Ten of these carry a tracked vehicle on its rubber tracks and two hold up the return runs, so 1,200 a year.

The roller turns on a fixed axle between two plates 140 apart. Measure from the middle between them. Two sealed bearings, 25 x 52 x 15, stand against axle shoulders 35 out on each side. A 32 x 52 x 7 lip seal follows each, then a fixed dirt flange, 62 in diameter, from 60 to 62.

It runs on the flat band either side of the track's paired guide teeth. These are 28 high, 82 across at the root and 57 at the tip, and wander a few millimetres sideways. Running diameter is 120, sinking about 1 mm into the rubber.

On a stone one roller may take 5 kN, with shock. It lives in grit and water.

The teeth pass through the middle, so the roller is a spool. Its treads start 45 from the middle, 4 mm clear of the teeth's root, and run out to 63. The waist is 54 in diameter, which leaves 4 mm under the tips.

From solid this would be an 11 kg billet, mostly cut to chips. At 1,200 a year a pattern pays, so it is sand-cast round a core. Ductile iron takes the shock that would crack grey iron. The waist's wall is 5 mm, and it can be thin because the bearings sit almost under the treads.

Each end has one 52 mm bore for both bearing and seal, turned in one cut, so they share an axis. Outside the seal a recess, 96 across and 4 deep, surrounds the dirt flange and keeps stones off the lip. The outside is painted and the bearing seats stay bare.

The part in build123d (millimetres):

```python
"""Roller. A spool that straddles the guide teeth."""

from build123d import *

LEAD_IN = 0.5
ROLLER_R, ROLLER_HALF, ROLLER_TREAD, ROLLER_WAIST = 60, 63, 45, (27, 31)  # tread's inner edge; waist's radius and half length
BEARING_D = 52
BEARING_AT = 35
HUB_HALF = 59
HUB_BORE = 44
END_PLAY = 0.1
HOUSING_D = BEARING_D - 0.02
CAST_R = 4


def outline(corners):
    """A polygon of (u, v) or (u, v, radius) corners."""
    with BuildSketch(mode=Mode.PRIVATE) as shape:
        with BuildLine():
            Polyline(*[c[:2] for c in corners], close=True)
        make_face()
        for u, v, radius in (c for c in corners if len(c) == 3):
            fillet(shape.vertices().sort_by_distance((u, v, 0))[0], radius)
    face = shape.face()
    return face if face.normal_at().Z > 0 else -face


def lathe_section(corners):
    """Half a section of (radius, z) corners, to revolve about z."""
    return Plane.XZ * outline(corners)


def both_ends(half):
    """The corners of a section that is alike on both sides of z = 0."""
    return half + [(c[0], -c[1], *c[2:]) for c in reversed(half)]


WHEEL_BORE = [(HUB_BORE / 2, BEARING_AT - END_PLAY), (HOUSING_D / 2, BEARING_AT - END_PLAY),  # one bore for bearing and seal
              (HOUSING_D / 2, HUB_HALF - 2 * LEAD_IN), (HOUSING_D / 2 + LEAD_IN, HUB_HALF)]
RECESS_R, TREAD_CHAMFER = 48, 2

with BuildPart() as roller:
    revolve(lathe_section(both_ends(WHEEL_BORE + [
        (RECESS_R, HUB_HALF), (RECESS_R, ROLLER_HALF), (ROLLER_R - TREAD_CHAMFER, ROLLER_HALF),
        (ROLLER_R, ROLLER_HALF - TREAD_CHAMFER), (ROLLER_R, ROLLER_TREAD), (*ROLLER_WAIST, CAST_R)])))

result = roller.part
```
